Two of these close the inner sides of a robot's elbow bearings, keeping their grease out of the cable channel between them; 300 are needed a year. Each lies at the bottom of a 140 mm bearing seat, against a shoulder with a 124 mm opening, and the outer ring of a taper roller bearing presses on its other face with up to about 40 kN. Nothing passes through the opening, the bearing's inner ring turns close by, and the disc's thickness adds to the stack that sets the bearing's position.

The outer ring can clamp the disc, so it needs no screws or groove. I make it a plain round plate, 139.4 mm across, which drops into the 140 mm seat and still overlaps the shoulder by 7.7 mm all round. Between shoulder and ring, about 2,650 mm² carries the 40 kN. That is 15 MPa, which mild steel bears easily, while rubber or plastic would creep and lose the bearing's preload.

Cold-rolled DC01 sheet has an even thickness, so both faces stay as rolled. At 1 mm it takes little of the seat's depth. Laser cutting gives the outline without a tool.

The bearing's cage needs room too. For this bearing, a 30216, the makers' tables ask for 4 mm free behind the outer ring, and a flat disc directly on that ring would leave none, so the cage could rub on it. Between disc and outer ring I therefore put a spacer of two flat rings, each 2 mm thick, 139.4 mm outside and 124 mm inside. They are laser cut from DC01 too, which is seldom stocked at 4 mm. I ask the housing's designer to make each seat 4 mm deeper, so that the spacer doesn't push the bearing outward. The shoulder is nearly 16 mm thick, and keeps nearly 12.

The model, in CadQuery:

```python
"""Grease disc."""

import cadquery as cq

PIVOT_OUTSIDE = 140
SHIM_T = 1

# closes an elbow bearing toward the cables; a 4 mm spacer between it and the outer ring leaves the cage room
result = cq.Workplane("XY").circle(PIVOT_OUTSIDE / 2 - 0.3).extrude(SHIM_T)
```
